Trim between the doors and the coloured side panel of a hospital robot's cabin. x runs outboard from the centreline, y backward from the drive axle (the doors are in front), z up from the floor, in mm.

- Outer face flush with doors and top at x 222.
- The doors' rear edges are at y -158, from z 317 to 849, outer corners R20; keep a 2 mm seam, even as they swing about their upright hinge axis at x 203, y -129.
- Hinges behind it reach x 218 between y -154 and -103.
- The steel frame's face is at x 187, with M3 threads at (y -98, z 877), (65, 877) and (-98, 289). The top cover hides what lies above z 869, the sill what lies below z 298 ahead of y -65.
- It carries a 3 mm panel, outer face at x 208, by holes at (-45, 835), (20, 835), (-45, 625) and (-28, 430). Much of the panel should show.
- Behind y -65 stay above z 284, and near the top ahead of y 89.
- Wiped daily. 1,000 a year.

The part is long, thin and full of fixing points, and its seam to the doors is what people see, so I mould it in ABS with a 2.5 mm wall. It is a shallow shell open inward: the inner face at x 219.5 clears the hinges by 1.5 mm.

The door-side edge follows the doors at y -156, and is broken by 0.8 mm so that a swinging door has room. Two drafted windows and a leaning rear edge leave the panel in view. Four bosses cored for 2.9 mm screws hold it from behind.

Three lugs run on under the top cover and the sill. Each has a cup, about 24 mm deep, that takes the screw in to the frame. Over some 590 mm the moulding's shrinkage varies, so only the upper lug next to the doors has a close 3.2 mm hole. The other two have slots of 6 x 3.2 mm, one along and one upright, which give 1.4 mm each way while the door seam stays put.

CAD program (FreeCAD, mm):

```python
"""Left side rib. It is drawn as the right one and mirrored at the end, so outboard is -x in the result."""

import math
import FreeCAD as App
import Part
from FreeCAD import Vector

PLATE = 3.04
WALL = 2.5  # moulded shells
PANEL = 3  # heat-bent sheet
DRAFT = 1
SEAM = 0.5
PILOT = {2.9: 2.3, 3.5: 2.8, 4.2: 3.3}  # pilot holes of screws for plastics
BASE_SEAM_Z = 200
SLOT_END_Y, SLOT_TOP, SHUT_OFF = -60, 284, 3  # edges on which the mould's halves shut lean 3 degrees
CABIN_HALF, DOOR_Y, CABIN_R = 222, -222, 45
CORNER_Y = DOOR_Y + CABIN_R
TIER, SPLIT_Z, DOOR_GAP, DOOR_SEAM_Y, DOOR_CORNER = 267, 583, 2, -157, 20
SILL_TOP, DOOR_TOP = SPLIT_Z - TIER, SPLIT_Z + TIER
SILL_SIDE_TOP = 298
TOP_SEAM_Z = 869
RIB_FOOT_Y, RIB_HEAD_Y = -12, 88
RIB_WINDOWS = [[(-93, 650), (-22, 650), (8, 808), (-93, 808)], [(-93, 415), (-61, 415), (-25, 600), (-93, 600)]]
RIB_LUGS, RIB_LOCATOR = [(-98, 877), (65, 877), (-98, 289)], 3.2  # a close hole and two slots set the seam to the doors
BLUE_HALF = 208
BLUE_SCREWS = [(-45, 835), (20, 835), (-45, 625), (-28, 430)]
BAY_HALF = 181
LINER_HALF = BAY_HALF + PANEL
UPRIGHT_X = LINER_HALF + PLATE
RIB_BREAK = 0.8

X = Vector(1, 0, 0)


def tan(degrees):
    return math.tan(math.radians(degrees))


def outline(x, corners, radius=0, grow=0):
    """A polygon in the plane at x, grown all round; its (y, z) corners run anticlockwise."""
    points = [Vector(x, y, z) for y, z in corners]
    r = radius + grow if radius else 0
    rounds = []
    for k, p in enumerate(points):
        a = (p - points[k - 1]).normalize()
        b = (points[(k + 1) % len(points)] - p).normalize()
        corner = p + Vector(0, a.z + b.z, -a.y - b.y) * (grow / (1 + a.dot(b)))
        half = math.acos(a.dot(b)) / 2
        inward = (b - a).normalize()
        rounds.append((corner - a * (r * math.tan(half)),
                       corner + inward * (r / math.cos(half) - r),
                       corner + b * (r * math.tan(half))))
    edges = []
    for k, (start, middle, end) in enumerate(rounds):
        if r > 0:
            edges.append(Part.Arc(start, middle, end).toShape())
        edges.append(Part.LineSegment(end, rounds[(k + 1) % len(rounds)][0]).toShape())
    return Part.Wire(edges)


def patch(x, y0, y1, z0, z1, radius=0, grow=0):
    return outline(x, [(y0, z0), (y1, z0), (y1, z1), (y0, z1)], radius, grow)


def boss(x, centres, d, high, screw, deep):
    """Drafted bosses whose ends lie in the plane at x and whose roots lie outboard of it; cored for a screw."""
    bosses = []
    for y, z in centres:
        end = Vector(x, y, z)
        body = Part.makeCone(d / 2, d / 2 + high * tan(DRAFT), high, end, X)
        core = Part.makeCone(PILOT[screw] / 2, PILOT[screw] / 2 - deep * tan(0.6), deep, end, X)
        bosses.append(body.cut(core))
    return bosses


def seam_y(z):
    """The sill's end, at a height."""
    return SLOT_END_Y - (z - BASE_SEAM_Z) * tan(SHUT_OFF)


RIB_CORNERS = [(CORNER_Y - 30, SILL_SIDE_TOP + SEAM), (seam_y(SILL_SIDE_TOP), SILL_SIDE_TOP + SEAM), (seam_y(SLOT_TOP), SLOT_TOP), (RIB_FOOT_Y, SLOT_TOP), (RIB_HEAD_Y, TOP_SEAM_Z - SEAM), (CORNER_Y - 30, TOP_SEAM_Z - SEAM)]
RIB_BACK = BLUE_HALF + 0.3


def rib_body(wall=0, back=RIB_BACK):
    """Right rib with its windows, less a wall."""
    face = CABIN_HALF - wall
    body = Part.makeLoft([outline(x, RIB_CORNERS, 0, (RIB_BACK - x) * tan(DRAFT) - wall) for x in (back, face)], True, True)
    for window in RIB_WINDOWS:
        body = body.cut(Part.makeLoft([outline(x, window, 7, wall + (x - CABIN_HALF) * tan(5)) for x in (back - 1, face + 1)], True, True))
    edges = [e for e in body.Edges if e.CenterOfMass.x > face - 0.01
             and SILL_TOP < e.CenterOfMass.z < DOOR_TOP and e.CenterOfMass.y > DOOR_SEAM_Y]
    return body.makeFillet(3.5 - wall, edges)


CUP_R = 7.5
CUP_WALL = 2
RIB_CUP = RIB_BACK + WALL - UPRIGHT_X


def cup(y, z, deep, wall=0):
    """A pocket that takes a shell's screw in to the frame; along x from the frame's face."""
    high = deep + 1 - wall if wall else deep
    return Part.makeCone(CUP_R - wall, CUP_R - wall + deep * tan(DRAFT), high, Vector(UPRIGHT_X + wall, y, z), X)


def slot(y, z, along, length=6):
    """A slot for a locator through a cup's floor."""
    centre = Vector(UPRIGHT_X, y, z)
    r = RIB_LOCATOR / 2
    a, b = centre + along * (length / 2 - r), centre - along * (length / 2 - r)
    tip, side = along * r, X.cross(along) * r
    wire = Part.Wire([
        Part.Arc(a - side, a + tip, a + side).toShape(),
        Part.LineSegment(a + side, b + side).toShape(),
        Part.Arc(b + side, b - tip, b - side).toShape(),
        Part.LineSegment(b - side, a - side).toShape(),
    ])
    return Part.Face(wire).extrude(X * WALL)


def make_side_rib():
    rib = rib_body().cut(rib_body(WALL, RIB_BACK - 1))
    rib = rib.common(Part.makeBox(1200, 600 - CORNER_Y, 1800, Vector(-600, CORNER_Y, -600)))
    doorway = ((RIB_BACK, 0), (CABIN_HALF - RIB_BREAK, 0), (CABIN_HALF + RIB_BREAK, 2 * RIB_BREAK))
    rib = rib.cut(Part.makeLoft([patch(x, DOOR_Y - 50, DOOR_SEAM_Y, SILL_TOP, DOOR_TOP, DOOR_CORNER + DOOR_GAP / 2, DOOR_GAP / 2 + grow) for x, grow in doorway], True, True))
    for y, z in RIB_LUGS:  # hidden by the top cover and the sill
        root = TOP_SEAM_Z - 2 if z > SPLIT_Z else SILL_SIDE_TOP + 2
        z0, z1 = sorted((root, z + math.copysign(CUP_R + 1.5, z - SPLIT_Z)))
        lug = Part.Face(patch(RIB_BACK, y - 11, y + 11, z0, z1, 1)).extrude(X * WALL)
        rib = rib.fuse(lug).fuse(cup(y, z, RIB_CUP)).removeSplitter()
        rib = rib.cut(cup(y, z, RIB_CUP, CUP_WALL))
    rib = rib.cut(Part.makeCylinder(RIB_LOCATOR / 2, WALL, Vector(UPRIGHT_X, *RIB_LUGS[0]), X))
    # these take up the moulding's shrinkage
    rib = rib.cut(slot(*RIB_LUGS[1], Vector(0, 1, 0)))
    rib = rib.cut(slot(*RIB_LUGS[2], Vector(0, 0, 1)))
    bosses = boss(BLUE_HALF, BLUE_SCREWS, 6, CABIN_HALF - BLUE_HALF - 1.5, 2.9, CABIN_HALF - BLUE_HALF - WALL)
    return rib.multiFuse(bosses).removeSplitter()


part = make_side_rib()

result = part.mirror(Vector(0, 0, 0), X)
Part.show(result)
```
